Under a hatch on top of a robotic mower lies its control panel, which also keeps rain off the electronics below. Datum: mower's centre, z from the ground.

- Cover ledge at z 314, from 103 to 118.5 mm half width, outer corners R 58.5. Its foam seal is 1.5 mm thick, to be squeezed to 1.
- Ledge screws: (±109, ±53), (±53, ±109), (0, ±109), (±95, ±95), (-109, 0).
- Above: screen glass 62 x 88 at (61, 0); M20 switch (45, 78); keypad tail (-54, 0); hinge screws (-83, ±47); 8 x 2 magnets (80, ±62), tops near z 320; strap screws (-33, ±75) at z 312.
- Below, at z 295: circuit board on (±27, ±50), radio on (-19, -80) and (49, -80). Drain hose, 8 mm bore, at (0, 85).
- The hatch, 196 mm square with corners R 39, shuts into the panel about the same centre, its rim at z 321. Its tray, underside z 314.5, takes a central blow of 150 N.
- A magnet is sensed through the centre, down to z 304.
- Sun, rain; 1,000 yearly.

A sealed tray with this many seats suits one injection moulding. ASA stands sunlight. Walls are mostly 2.5 mm with 1° of draft.

The ring rests on the ledge through fifteen bosses. Their tips stop on the cover, so the seal is always squeezed to 1 mm, however hard the screws are driven.

The floor lies at z 303, below the magnet's lowest point, and is whole at the centre. Board and radio screws enter blind bosses from below, capped above the floor. Water that gets past the hatch leaves by a spigot at (0, 85). The screen stands on a 3 mm plinth, clear of the wet floor.

Two ribs at x = ±24 rise to z 314.2. The hatch's tray meets them after 0.3 mm, so a blow doesn't hang on the hatch alone. Two ribs 12 mm deep stiffen the floor from below, at y = ±59, just outside the board. How far the floor sinks under 150 N is to be tested.

CAD program (build123d, mm):

```python
"""Console."""

import math
from functools import cache
from build123d import *

PIN_DRAFT = 0.6
CORNER_R, ROOT_R = 1.3, 0.7  # inside the mouldings: between walls, and at the roots of ribs
RING_HALF, RING_R, RING_Z = 118, 58, 324
WELL_HALF, WELL_R = 100, 36
LEDGE_Z = 314
CONSOLE_FLOOR = 303
SKIN = 2.5
RING_MID, RING_STEP, RING_CORNER = 109, 53, 95
RING_SCREWS = [
    *[(s * RING_MID, t * RING_STEP) for s in (-1, 1) for t in (-1, 1)],
    *[(t * RING_STEP, s * RING_MID) for s in (-1, 1) for t in (-1, 0, 1)],
    *[(s * RING_CORNER, t * RING_CORNER) for s in (-1, 1) for t in (-1, 1)],
    (-RING_MID, 0),
]
HINGE_SCREWS = [(-83, s * 47) for s in (-1, 1)]
STRAP_Y = 75
STRAP_FOOT = (-33, 312)
DRAIN_Y = 85
DRAIN_Z = 278.5
DRAIN_BEND_R = 14
HOSE_BORE = 8
CATCHES = [(80, s * 62) for s in (-1, 1)]
CATCH_Z = 320
SCREEN_X, KEYPAD_X = 61, -54
SCREEN_GLASS, SCREEN_WINDOW, SCREEN_R = (62, 88, 1.5), (52, 78), 3
PLINTH_Z = CONSOLE_FLOOR + 3
SWITCH_AT = (45, 78)
SWITCH_D = 20
RADIO_AT = (15, -80)
RADIO_EAR = 34
BUTTON_FOOT = 320
BUTTON_TRAVEL = 3.5
BUTTON_WALL = 2
BUTTON_SEAT = BUTTON_FOOT - BUTTON_TRAVEL
LOGIC_BOARD_Z = 295
LOGIC_HOLES = [(s * 27, t * 50) for s in (-1, 1) for t in (-1, 1)]


def slope(degrees):
    return math.tan(math.radians(degrees))


def outline(points, plane=Plane.XY):
    """A polygon; a third number rounds that corner."""
    with BuildSketch(plane) as sketch:
        with BuildLine():
            Polyline(*(p[:2] for p in points), close=True)
        make_face()
        for p in points:
            if len(p) == 3:
                fillet(sketch.vertices().sort_by_distance((*p[:2], 0))[0], p[2])
    return sketch.sketch


def turned(points):
    """(r, z) points revolved about z."""
    with BuildPart() as part:
        revolve(outline(points, Plane.XZ), Axis.Z)
    return part.part


def drafted(sketch, z0, z1, angle):
    """A level sketch at z0, extruded to z1 and narrowing on the way by the angle."""
    pull = (0, 0, 1 if z1 > z0 else -1)
    with BuildPart() as part:
        extrude(sketch, abs(z1 - z0), dir=pull)
        if angle:
            draft([f for f in part.faces() if abs(f.normal_at().Z) < 0.5], Plane((0, 0, z0), z_dir=pull), angle)
    return part.part


def pad(w, d, r, z0, z1, angle=0.0, at=(0, 0)):
    """A block with round corners: w x d at z0, drafted toward z1."""
    with BuildSketch(Plane.XY.offset(z0)) as sketch:
        with Locations(at):
            RectangleRounded(w, d, r)
    return drafted(sketch.sketch, z0, z1, angle)


def square(half, r, z0, z1, angle):
    return pad(2 * half, 2 * half, r, z0, z1, angle)


def posts(points, d, z0, z1, angle=1.0):
    """Round bosses or cores: d across at z0, narrowing toward z1 by the draft."""
    post = turned([(0, z0), (d / 2, z0), (d / 2 - abs(z1 - z0) * slope(angle), z1), (0, z1)])
    return [Pos(*p) * post for p in points]


def rib(a, b, t, z0, z1, angle=0.7):
    """A rib from a to b: t thick at its root z0, drafted toward z1."""
    a, b = Vector(a), Vector(b)
    with BuildSketch(Plane((a + b) / 2 + Vector(0, 0, z0), x_dir=b - a, z_dir=(0, 0, 1))) as sketch:
        Rectangle((b - a).length, t)
    return drafted(sketch.sketch, z0, z1, angle)


def level(part, z):
    """The flat faces at one height."""
    return part.faces().filter_by(Plane.XY).filter_by_position(Axis.Z, z - 0.01, z + 0.01)


def eased(solid, z, r):
    """A solid with the edges of its face at z rounded."""
    with BuildPart() as part:
        add(solid)
        fillet(level(part, z).edges(), r)
    return part.part


def rooted(solid, z, r=ROOT_R):
    """A rib or boss with a radius round its root at z; a thin foot sinks into the wall there."""
    root = level(solid, z)[0]
    with BuildPart() as part:
        add(solid)
        extrude(Face(root.outer_wire().offset_2d(r + 0.1)), 0.2, dir=root.normal_at())
        fillet(level(part, z)[0].inner_wires()[0].edges(), r)
    return part.part


def scoop(grow):
    """The finger scoop in front of the hatch."""
    with BuildPart() as part:
        for z, reach, w in ((RING_Z - 5 - grow, 107 + grow, 44), (RING_Z + 0.5 - grow, 116.5 - grow, 63)):
            with BuildSketch(Plane.XY.offset(z)):
                with Locations((reach - 20, 0)):
                    RectangleRounded(40, w + 2 * grow, 12)
        loft(ruled=True)
    return part.part


RADIO_SCREWS = [(RADIO_AT[0] + s * RADIO_EAR, RADIO_AT[1]) for s in (-1, 1)]


def plinth(wall):
    """The screen's plinth, or the room under it."""
    w, d, _ = SCREEN_GLASS
    return pad(w + 3 - 2 * wall, d + 3 - 2 * wall, 7 - wall, CONSOLE_FLOOR - wall, PLINTH_Z - wall, 2, (SCREEN_X, 0))


@cache
def make_console():
    under = CONSOLE_FLOOR - SKIN
    with BuildPart() as part:
        add(square(RING_HALF, RING_R, LEDGE_Z + 1, RING_Z, 1))
        fillet(part.edges().group_by(Axis.Z)[-1], 1.2)
        add(square(RING_HALF - 2, RING_R - 2, LEDGE_Z, RING_Z - SKIN, 1), mode=Mode.SUBTRACT)
        add(eased(square(WELL_HALF + SKIN, WELL_R + SKIN, RING_Z - 1, under, 1), under, CORNER_R + SKIN))
        fillet(level(part, RING_Z - SKIN).edges(), CORNER_R)
        add(scoop(SKIN))
        # Each boss presses the seal round its screw, and its tip stops on the cover
        add(posts(RING_SCREWS, 7.4, RING_Z - 1, LEDGE_Z + 1) + posts(RING_SCREWS, SEAL_HOLE_D, LEDGE_Z + 1, LEDGE_Z))
        add(eased(square(WELL_HALF, WELL_R, RING_Z, CONSOLE_FLOOR, 1), CONSOLE_FLOOR, CORNER_R), mode=Mode.SUBTRACT)
        add(scoop(0), mode=Mode.SUBTRACT)
        add([Pos(*p, RING_Z) * turned([(0, 0), (2.4, 0), (1.4, -1), (1.4, -11), (0, -11)]) for p in RING_SCREWS], mode=Mode.SUBTRACT)
        # Seats of the catch magnets, plinth of the screen, holes for the main switch and the keypad's tail, bosses of logic board and radio
        add([rooted(post, CONSOLE_FLOOR) for post in posts(CATCHES, 12.4, CONSOLE_FLOOR, CATCH_Z)])
        add(posts(CATCHES, 8.1, CATCH_Z, CATCH_Z - 2.2, 0) + posts(CATCHES, 7, CATCH_Z, CONSOLE_FLOOR), mode=Mode.SUBTRACT)
        add(rooted(plinth(0), CONSOLE_FLOOR, CORNER_R))
        add(eased(plinth(SKIN), PLINTH_Z - SKIN, CORNER_R), mode=Mode.SUBTRACT)
        add(pad(*SCREEN_WINDOW, SCREEN_R, PLINTH_Z - SKIN, PLINTH_Z, -2, (SCREEN_X, 0)), mode=Mode.SUBTRACT)
        add(posts([SWITCH_AT], SWITCH_D + 0.3, under, CONSOLE_FLOOR, 0), mode=Mode.SUBTRACT)
        add(pad(4, 14, 1.5, under - 1, CONSOLE_FLOOR + 1, -1, (KEYPAD_X, 0)), mode=Mode.SUBTRACT)
        bosses = LOGIC_HOLES + RADIO_SCREWS
        add(posts(bosses, 6.4, under, LOGIC_BOARD_Z) + posts(bosses, 6.4, CONSOLE_FLOOR, CONSOLE_FLOOR + 3))
        add(posts(bosses, 2.3, LOGIC_BOARD_Z, CONSOLE_FLOOR + 1, 0), mode=Mode.SUBTRACT)
        add(posts(HINGE_SCREWS, 3.4, under, CONSOLE_FLOOR, 0), mode=Mode.SUBTRACT)
        # Two ribs back the hatch against a blow on the button, and two more stiffen the floor
        for s in (-1, 1):
            add(rooted(rib((s * 24, -34), (s * 24, 34), 2, CONSOLE_FLOOR, BUTTON_SEAT - BUTTON_WALL - 0.3), CONSOLE_FLOOR))
            add(rooted(rib((4 - WELL_HALF, s * 59), (WELL_HALF - 4, s * 59), 2, under, under - 12), under))
        # Seats of the straps, and the drain with its spigot
        add(posts(strap_seats(STRAP_FOOT), 7.4, CONSOLE_FLOOR, STRAP_FOOT[1]) + posts([(0, DRAIN_Y)], HOSE_BORE + 0.6, under, DRAIN_Z + DRAIN_BEND_R, 0.6))
        add(posts(strap_seats(STRAP_FOOT), 2.4, STRAP_FOOT[1], CONSOLE_FLOOR - 0.5, PIN_DRAFT), mode=Mode.SUBTRACT)
        add(posts([(0, DRAIN_Y)], HOSE_BORE - 1.8, CONSOLE_FLOOR, DRAIN_Z + DRAIN_BEND_R, PIN_DRAFT), mode=Mode.SUBTRACT)
    return part.part


def strap_seats(seat):
    return [(seat[0], s * STRAP_Y) for s in (-1, 1)]


SEAL_HOLE_D = 4.6

result = make_console()
```
